- This is the rear cover of a robot's fixed, ball-shaped head. It is seen from all sides.
- Datum: the centre of the visor's ball, radius 140 mm. The head's axis points forward and 12 degrees up.
- The visor ends in a plane square to that axis, 16 mm ahead of the datum. The two outer surfaces must meet there with a gap of about 0.4 mm.
- A joining ring lies inside the front rim and reaches 14 mm back from that plane.
- Below, a flat neck top lies 92 mm under the datum.
- Two threaded lugs of the head frame stand behind the surface, 77 mm under the datum and 118 degrees round from the front on each side. Their screws have shoulders 7 mm in diameter and 3.4 mm long. A rubber washer round each lug presses the shell out against the screw's head.
- A mast stands 209 mm behind the datum.
- Load: its own weight and a curious hand.
- 100 a year, indoors.

A smooth, light, painted bowl at 100 a year suits vacuum forming in ABS, with the edges routed afterwards. The bowl has about twice the area of its opening, 124,000 against 61,000 mm², so the sheet thins to half on average: the 3 mm wall needs a 6 mm sheet. A hollow tool sets the outer surface. Where the wall comes out thicker than 3 mm at the joining ring or round the screw holes, it is routed down to 3 mm from inside.

A true ball would not come off its tool. The rim lies 16 mm ahead of the ball's centre, so the ball would still widen behind it. The shell is therefore half a spheroid whose widest plane lies 12 mm ahead of the rim. Its wall already leans in by almost 4 degrees at the rim, and the radius there is 139.1 mm, the same as the visor's. The spheroid is 160 mm deep, which leaves about 77 mm to the mast.

The bottom is routed flat 1 mm above the neck. The two screw holes are 8 mm wide, 0.5 mm of play all round the shoulder. The shoulder is longer than the wall is thick, so tightening can't crush the plastic. The rubber washers take up the 0.4 mm that this leaves.

The part in build123d (millimetres):

```python
"""Head shell. The origin is the centre of the visor's ball, z points forward along the head's axis, and y up.

HEAD_AT, HEAD_BOTTOM and HEAD_SCREW_Z are places in the robot, whose origin lies on the floor.
"""

import math
from functools import cache
from build123d import *

UP, DOWN, FRONT, REAR, LEFT, RIGHT = (Vector(v) for v in ((0, 0, 1), (0, 0, -1), (0, -1, 0), (0, 1, 0), (1, 0, 0), (-1, 0, 0)))
HANGING = (Align.CENTER, Align.CENTER, Align.MAX)
WALL = 3
SEAM_GAP = 0.4
SEAM_PAST = 12
SHELL_HOLE = 8
HEAD_AT, HEAD_R, HEAD_DEPTH, HEAD_NOD, VISOR_RIM, HEAD_BOTTOM = (0, -135, 1343), 140, 160, 12, 16, 1252
HEAD_TABS = (-45, 45, 118, -118)
HEAD_SCREW_Z = 1266


def polar(r, angle):
    return r * math.cos(math.radians(angle)), r * math.sin(math.radians(angle))


def seat(point, way):
    """A place on a face, with z pointing out of it: where a hole starts and a screw's head bears."""
    way = Vector(way).normalized()
    across = LEFT if abs(way.X) < 0.9 else REAR
    return Plane(Vector(point), x_dir=across - way * across.dot(way), z_dir=way).location


def deeper(places, depth):
    return [p * Pos(0, 0, -depth) for p in places]


def drill(places, d, depth):
    with Locations(*places):
        Cylinder(d / 2, depth, align=HANGING, mode=Mode.SUBTRACT)


HEAD = Plane(HEAD_AT, x_dir=LEFT, z_dir=(0, -math.cos(math.radians(HEAD_NOD)), math.sin(math.radians(HEAD_NOD))))
HEAD_CUT = Plane(HEAD.location.inverse() * Pos(0, HEAD_AT[1], HEAD_BOTTOM))


@cache
def head_form(side, wall):
    """The visor's ball (1), or the longer shell behind it (-1), about the head's own axis."""
    rim = math.sqrt(HEAD_R ** 2 - VISOR_RIM ** 2)
    with BuildPart() as form:
        with BuildSketch(Plane.XZ):
            if side > 0:
                Circle(HEAD_R - wall)
            else:
                with Locations((0, VISOR_RIM + SEAM_PAST)):
                    Ellipse(rim + 0.4 - wall, HEAD_DEPTH - wall)
            with Locations((0, 0 if side > 0 else VISOR_RIM + SEAM_PAST)):
                Rectangle(2 * HEAD_R, 2 * HEAD_R, align=(Align.MIN, Align.MIN if side > 0 else Align.MAX), mode=Mode.INTERSECT)
        revolve(axis=Axis.Z)
    return form.part


def on_skin(skin, inside, way):
    """The seat where a line from a point inside leaves a skin."""
    point, normal = max(skin.find_intersection_points(Axis(Vector(inside), way)), key=lambda hit: hit[0].dot(way))
    return seat(point, normal if normal.dot(way) > 0 else -normal)


@cache
def head_screws():
    """Four seats on the head: two on the visor, then two on the shell."""
    return [on_skin(HEAD.location * head_form(1 if abs(turn) < 90 else -1, 0), (0, HEAD_AT[1], HEAD_SCREW_Z), Vector(*polar(1, turn - 90))) for turn in HEAD_TABS]


def head_holes(side):
    return deeper([HEAD.location.inverse() * place for place in head_screws()[1 - side:3 - side]], -1), SHELL_HOLE, WALL + 2


side = -1

with BuildPart() as half:
    add(head_form(side, 0))
    split(bisect_by=Plane((0, 0, VISOR_RIM + side * SEAM_GAP / 2), z_dir=UP * side))
    add(head_form(side, WALL), mode=Mode.SUBTRACT)
    split(bisect_by=HEAD_CUT)
    drill(*head_holes(side))

result = half.part
```
